- Job: close the body of a small teaching rover and carry its mast and head.
- Datum: centreline x = 0; y runs backwards, with the front edge at y = -102.
- Body rim below: 120 wide, y = -102 to 54, rear corners cut from (±60, 26) to (±32, 54) and rounded to 20. M3 threads at (±53.5, -97) and (±41, 38.5).
- Mast: foot 35 x 35 centred at (0, -73.5), bore 21, four M3 nuts at ±13 each way above a 3.5 flange. Screws come from below.
- A flat camera ribbon 16 wide passes up into the mast.
- Two deck panels, 2.6 thick, lie on top under the same rim screws. Together they leave a notch 56 wide from the front edge to y = -45.
- Load: a child may push the top of what the mast carries with 5 N, 280 above the cover.
- Dry, up to 35 °C. Ten a year.

A push of 5 N at 280 mm makes 1,400 N mm. That puts about 54 N on one pair of mast screws and, over a section of 120 x 3 mm, about 8 MPa in the plate. So 3 mm of PLA, printed flat, is enough, and ten a year justify no tool.

The plate follows the body's outline. In the notch between the panels stands a pad 55.4 wide, 56.7 long and 3 high. It brings the mast's foot up to the level of the deck and doubles the plastic under the mast screws to 6 mm.

A ring 20.6 across and 2 high centres the mast in its 21 bore, so the four 3.3 holes only have to clamp. The 17.4 hole through the ring passes the 16 mm ribbon, and its lower edge is chamfered. Four more 3.3 holes take the rim screws.

The model, in CadQuery:

```python
"""Top cover."""

import cadquery as cq

FIT = 0.3
CLEAR = 3.3
BODY_W = 120
FRONT_Y = -102
REAR_Y = 54
REAR_CUT = 28
DECK_SCREWS = [(53.5, -97), (41, 38.5)]
COVER_T, PAD_T, PAD_W, PAD_Y = 3, 3, 56, -45
MAST_Y = -73.5
MAST_BORE = 21
MAST_SCREW = 13
SIDES = (-1, 1)

COVER_SCREWS = [(s * x, y) for s in SIDES for x, y in DECK_SCREWS]
MAST_SCREWS = [(a * MAST_SCREW, b * MAST_SCREW) for a in SIDES for b in SIDES]


def body_outline():
    half = [(BODY_W / 2, FRONT_Y), (BODY_W / 2, REAR_Y - REAR_CUT), (BODY_W / 2 - REAR_CUT, REAR_Y)]
    return cq.Workplane("XY").polyline(half + [(-x, y) for x, y in half[::-1]]).close()


cover = (
    body_outline()
    .extrude(COVER_T)
    .edges("|Z and (not <Y)")
    .fillet(20)
    .edges("|Z and <Y")
    .fillet(1)
)

pad = (
    cq.Workplane("XY", origin=(0, FRONT_Y, COVER_T))
    .box(PAD_W - 2 * FIT, PAD_Y - FRONT_Y - FIT, PAD_T, centered=(True, False, False))
    .edges("|Z and >Y")
    .fillet(4)
)

collar = (
    cq.Workplane("XY", origin=(0, MAST_Y, COVER_T + PAD_T))
    .circle((MAST_BORE - 0.4) / 2)
    .extrude(2)
)

mast_bore = (
    cq.Workplane("XY", origin=(0, MAST_Y, 0))
    .circle((MAST_BORE - 3.6) / 2)
    .extrude(COVER_T + PAD_T + 2)
)

screw_holes = (
    cq.Workplane("XY")
    .pushPoints([(x, MAST_Y + y) for x, y in MAST_SCREWS] + COVER_SCREWS)
    .circle(CLEAR / 2)
    .extrude(COVER_T + PAD_T)
)

result = (
    cover.union(pad)
    .union(collar)
    .cut(mast_bore)
    .edges(cq.selectors.NearestToPointSelector((0, MAST_Y, 0)))
    .chamfer(0.5)
    .cut(screw_holes)
)
```
